Please design the frame of a small classroom robot, 20,000 a year. It carries 0.2 kg of electronics, and children handle it.

Datum: nose tip y = 0, centre line x = 0, deck underside z = 0.
- Two drive servos, bodies 23.2 x 12.5 mm, centred at y = 134.2, z = -13.5, shafts pointing outward. Their ears bear outward on faces at x = ±35.5; M2 holes 28 mm apart along y.
- Two later servos, mounted alike, at y = 48.6, z = -12.3.
- One later servo, shaft up, body centred at x = -5.4, y = 22.8, ear holes 28 mm apart along x.
- Caster under the deck: four M3 screws at 30 (x) x 24 (y), centred at y = 56.6.
- Electronics: two M2.5 screws across the deck, 25 to 45 mm apart, around y = 100.
- Servo plugs, 7.9 x 2.6 mm, come up near the tail.

The tyres' inner faces are at x = ±43.5 and the floor is at z = -43.5. The whole frame may weigh 72 g.

Servos on both flanks and a deck between them suggest one folded channel: no brackets, no joints. At 20,000 a year a progressive die pays. I use 1.5 mm 5052-H32, which bends at a 1.5 mm inner radius and comes to about 50 g.

Each flank hangs down as a tab only where a servo sits, leaving 4.4 mm of metal under each window. Between the tabs a 6.8 mm strip remains, so each side is one straight fold.

The windows are 23.4 x 12.8 mm, 0.1 and 0.15 mm clear of the servo on each side. Ear holes are 2.2 mm, caster holes 3.2 mm.

The two later servos at y = 48.6 don't go together with the caster. Its 32 mm wheel trails the swivel by 11 mm and, turned sideways, reaches x = 24.3 at the height of their undersides; their bodies begin at x = 17.3, so it would run 7 mm into them. The brief fixes both places, so no shape of the frame can part them. The caster must come off before they go in, and wheels on their shafts then carry the nose. If they are to turn anything but wheels, nothing holds the nose up. I ask the lead engineer to choose: accept the later servos as front wheel drives in the caster's stead, or move one of the two places.

Three slots fan out from y = 73.4 to 124.2, so a pair of screws finds its pitch by sliding along the outer two. These are 2.9 mm wide square to their edges, enough for M2.5. The tail slot has a notch 10 mm wide for the plugs.

Rounded tab corners and tumbling are there for children's hands; the edges are still to be checked on tumbled plates. The plate is then anodised.

CAD program (build123d, mm):

```python
"""Chassis. Here z = 0 is the top of the deck, 1.5 mm above the brief's datum."""

from build123d import *

CASE_X = -5.4  # middle of the case, from the output axis
EAR_PITCH = 28
EAR_HOLE = 2.2
LENGTH, WIDTH, SHEET, BEND_R = 156, 74, 1.5, 1.5
BEND_X = WIDTH / 2 - SHEET - BEND_R
SHOULDER_Y, PUNCH_R = 26.7, 0.5
NOSE = [(21.6, 0, 1), (28.8, 18.5, 20), (28.8, SHOULDER_Y, PUNCH_R)]
NOSE_SLOT = [(18, 5.6, 1), (22.7, 17.6, 1), (20.1, 18.6, 1), (16.2, 9.3, 1)]
WINDOW_LENGTH, WINDOW_WIDTH, WINDOW_R, DECK_WINDOW_Y = 23.4, 12.8, 0.3, 22.8  # for a 9 g servo
NOSE_WINDOW, TAIL_WINDOW = (48.6, -13.8), (134.2, -15)
STRIP_DEPTH, NOSE_TAB_DEPTH, TAIL_TAB_DEPTH, TAB_R = 6.8, 24.6, 25.8, 6
FLANGE = [(SHOULDER_Y, -7.5, 3), (32.6, -NOSE_TAB_DEPTH, TAB_R), (65.4, -NOSE_TAB_DEPTH, TAB_R), (71.2, -STRIP_DEPTH, 4),
          (110.6, -STRIP_DEPTH, 3), (117.4, -TAIL_TAB_DEPTH, TAB_R), (153.2, -TAIL_TAB_DEPTH, TAB_R), (LENGTH, -11, 10)]  # (y, z, corner radius)
SLOT_WIDTH, FAN_START, FAN_END, FAN_START_X, FAN_END_X = 3.1, 73.4, 124.2, 8.9, 27.3
TAIL_SLOT_LENGTH, TAIL_SLOT_Y, NOTCH_WIDTH, NOTCH_Y = 59, 148.2, 10, 141.5
DECK_HOLE, SPARE_HOLE_PITCH, SPARE_HOLE_Y = 3.2, 40, 75.4
CASTER_Y = 56.6
CASTER_PITCH = (30, 24)


def rounded(corners):
    """A face through corners (x, y) or (x, y, radius)."""
    turn = sum(a[0] * b[1] - b[0] * a[1] for a, b in zip(corners, corners[1:] + corners[:1]))
    with BuildSketch() as face:
        Polygon(*[corner[:2] for corner in (corners if turn > 0 else corners[::-1])], align=None)
        for x, y, radius in (corner for corner in corners if len(corner) == 3):
            fillet(face.vertices().sort_by_distance((x, y, 0))[0], radius)
    return face.sketch


def other_side(corners):
    return [(-x, *rest) for x, *rest in corners[::-1]]


def oblong(x, y, length, width, radius):
    return [(x + i * length / 2, y + j * width / 2, radius) for i, j in ((-1, -1), (1, -1), (1, 1), (-1, 1))]


def deck_openings():
    near, far = TAIL_SLOT_Y - SLOT_WIDTH / 2, TAIL_SLOT_Y + SLOT_WIDTH / 2
    tail = [(x, y, PUNCH_R) for x, y in ((NOTCH_WIDTH / 2, NOTCH_Y), (NOTCH_WIDTH / 2, near), (TAIL_SLOT_LENGTH / 2, near), (TAIL_SLOT_LENGTH / 2, far))]
    fans = [[(way * x + edge * SLOT_WIDTH / 2, y, PUNCH_R)
             for x, y, edge in ((FAN_START_X, FAN_START, -1), (FAN_START_X, FAN_START, 1), (FAN_END_X, FAN_END, 1), (FAN_END_X, FAN_END, -1))] for way in (-1, 0, 1)]
    nose = NOSE_SLOT + other_side(NOSE_SLOT)
    return [nose, oblong(CASE_X, DECK_WINDOW_Y, WINDOW_LENGTH, WINDOW_WIDTH, WINDOW_R), *fans, tail + other_side(tail)]


def deck_holes():
    """(x, y, diameter): for the caster, the two spare ones, and for the ears of a third servo."""
    caster = [(i * CASTER_PITCH[0] / 2, CASTER_Y + j * CASTER_PITCH[1] / 2, DECK_HOLE) for i in (-1, 1) for j in (-1, 1)]
    spare = [(i * SPARE_HOLE_PITCH / 2, SPARE_HOLE_Y, DECK_HOLE) for i in (-1, 1)]
    return caster + spare + [(CASE_X + i * EAR_PITCH / 2, DECK_WINDOW_Y, EAR_HOLE) for i in (-1, 1)]


bend_z = -SHEET - BEND_R
with BuildPart() as side:
    with BuildSketch(Plane.XZ.offset(-SHOULDER_Y)):
        with Locations((BEND_X, bend_z)):
            Circle(BEND_R + SHEET)
            Circle(BEND_R, mode=Mode.SUBTRACT)
            Rectangle(BEND_R + SHEET, BEND_R + SHEET, align=Align.MIN, mode=Mode.INTERSECT)
    extrude(amount=SHOULDER_Y - LENGTH)
    with BuildSketch(Plane.YZ.offset(WIDTH / 2 - SHEET)):
        add(rounded([(SHOULDER_Y, bend_z), *FLANGE, (LENGTH, bend_z)]))
        with Locations(NOSE_WINDOW, TAIL_WINDOW):
            RectangleRounded(WINDOW_LENGTH, WINDOW_WIDTH, WINDOW_R, mode=Mode.SUBTRACT)
            with GridLocations(EAR_PITCH, 0, 2, 1):
                Circle(EAR_HOLE / 2, mode=Mode.SUBTRACT)
    extrude(amount=SHEET)
with BuildPart() as chassis:
    with BuildSketch():
        half = [*NOSE, (BEND_X, SHOULDER_Y), (BEND_X, LENGTH)]
        add(rounded(half + other_side(half)))
        for opening in deck_openings():
            add(rounded(opening), mode=Mode.SUBTRACT)
        for x, y, d in deck_holes():
            with Locations((x, y)):
                Circle(d / 2, mode=Mode.SUBTRACT)
    extrude(amount=-SHEET)
    add(side.part)
    mirror(side.part, Plane.YZ)

result = chassis.part
```
